The belt drive of a bench filler has a mounting block on the conveyor's rear rail. Two openings in its top give a key access to the coupling screws. They need a cover against spills, and the block should look finished.

Datum: the roller's axis at the rail's outer face; x along the rail, y away from it, z up.
- Block: x −45 to 45, y 0 to 60, z −30 to 44.
- Openings: 6 mm, at x 0, y 17 and 40.
- The rail lies behind y 0, up to z 30. Above it the block's face is free and has two M4 threads at x ±30, z 38.
- Room: x −60 to 67.
- A foot bar runs under the rail and the block: x 10 to 70, out to y 28, its top at z −30.
- The motor continues beyond y 60 and needs air.
- It must come off without disturbing the drive.
- 60 a year.

What matters is a roof over the two key openings that lifts off. I fold a hood from 2 mm steel sheet: a top at z 48 and two sides down to z −28, 2 mm above the block's foot. It is 118 mm wide, and its top clears the block by 2 mm. It stays open toward the motor, so air can pass.

The sides end 2 mm above the block's foot because of the foot bar, which runs under the right side. Level with the block's foot, that side would end on the bar with no gap. The coat and a fold a few tenths out would then hold the hood too high, and its screw holes have only 0.25 mm of play.

The only free threads face the belt, above the rail. A lip therefore folds down over that face and stops at z 31, 1 mm above the rail. Two 4.5 mm holes in it take the screws. With those out, the hood lifts straight up.

The lip is shorter than the top and the sides start 4 mm from the rail, so the folds don't run into each other. Mild steel needs protection from spills, so it is powder coated.

CAD program (build123d, mm):

```python
"""Drive cover. Built about the roller's axis, on the rail's outer face."""

import math
from collections import namedtuple
from build123d import *

PX = (1, 0, 0)
PY = (0, 1, 0)
UP = (0, 0, 1)
BOTH = (-1, 1)
RAIL_H = 60
LEG_H = 40
RAIL_Z = LEG_H + RAIL_H / 2
DRIVE_X = -485
MOUNT_T = 60
COVER_X, COVER_TOP, COVER_T, COVER_SCREW_X, COVER_SCREW_Z = (-540, -422), 118, 2, 30, 108
PITCH = {3: 0.5, 4: 0.7, 5: 0.8, 6: 1, 8: 1.25, 30: 2}
CLEARANCE = {3: 3.4, 4: 4.5, 5: 5.5, 6: 6.6, 8: 9}
HEAD_SEAT = {4: 8, 5: 9.5, 6: 11, 8: 14}
POINT = math.tan(math.radians(31))
Holes = namedtuple("Holes", "places way d depth thread blind sink seat seat_d ream", defaults=(0, False, 0, 0, 0, False))


def pilot(h):
    """The diameter and depth that a hole is drilled to."""
    return (round(h.d) - 0.2, h.depth + 1) if h.ream else (h.d, h.depth + 3 * PITCH.get(h.thread, 0))


def clearance(m, places, way, depth, sunk=False, seat=0):
    """Holes for screws to pass; countersunk for ISO 10642, or counterbored so deep."""
    return Holes(places, way, CLEARANCE[m], depth, sink=2.24 * m * sunk, seat=seat, seat_d=HEAD_SEAT[m] if seat else 0)


def facing(point, way, along=None):
    """A place whose z axis points that way."""
    return Plane(point, x_dir=along or (PY if abs(way[0]) == 1 else PX), z_dir=way).location


def turned(*steps):
    """The half section of a round piece, as (diameter, z) corners."""
    with BuildSketch(Plane.XZ) as section:
        with BuildLine():
            Polyline([(d / 2, z) for d, z in steps], close=True)
        make_face()
    return section.sketch


def hole_tool(h):
    d = h.thread or h.d
    mouth = [(h.sink, 0), (d, (h.sink - d) / 2)] if h.sink else [(h.seat_d, 0), (h.seat_d, h.seat), (d, h.seat)] if h.seat else [(d, 0)]
    core, drilled = pilot(h)
    floor = [(core, h.depth), (core, drilled), (0, drilled + core / 2 * POINT)] if h.blind else [(0, h.depth)]
    with BuildPart() as tool:
        revolve(turned((0, 0), *mouth, (d, h.depth), *floor), Axis.Z)
    return tool.part


def drill(*groups):
    """Cuts these holes in the piece that is being built."""
    for h in groups:
        tool = hole_tool(h)
        with Locations([facing(p, h.way) for p in h.places]):
            add(tool, mode=Mode.SUBTRACT)


def folded(corner_points, t, plane):
    """The section of a bent sheet: the points are its outer corners, counter-clockwise; inner radius t."""
    points = [Vector(p) for p in corner_points]
    inward = [Vector(UP).cross(b - a).normalized() for a, b in zip(points, points[1:])]
    sides = [(points[0], points[0] + inward[0] * t)]
    for corner, a, b in zip(points[1:], inward, inward[1:]):
        centre = corner + (a + b) * 2 * t / (1 + a.dot(b))
        sides += [(centre - way * 2 * t, centre - way * t) for way in (a, (a + b).normalized(), b)]
    sides.append((points[-1], points[-1] + inward[-1] * t))
    with BuildSketch(plane) as section:
        with BuildLine():
            for skin in zip(*sides):
                for k in range(0, len(skin), 3):
                    Line(*skin[k:k + 2])
                for k in range(1, len(skin) - 1, 3):
                    ThreePointArc(*skin[k:k + 3])
            Line(*sides[0])
            Line(*sides[-1])
        make_face()
    return section.sketch


(left, right), top, gap = [x - DRIVE_X for x in COVER_X], COVER_TOP - RAIL_Z, 2 * COVER_T
foot = 2 - RAIL_H / 2  # the sides end 2 above the foot bar
with BuildPart() as cover:
    extrude(folded([(right, foot), (right, top), (left, top), (left, foot)], COVER_T, Plane.XZ.offset(-gap)), MOUNT_T - gap, dir=PY)
    extrude(folded([(gap + 1, top), (-COVER_T, top), (-COVER_T, RAIL_H / 2 + 1)], COVER_T, Plane.YZ.offset(left + 2 * gap)), right - left - 4 * gap, dir=PX)
    drill(clearance(4, [(s * COVER_SCREW_X, -COVER_T, COVER_SCREW_Z - RAIL_Z) for s in BOTH], PY, COVER_T))

result = cover.part
```
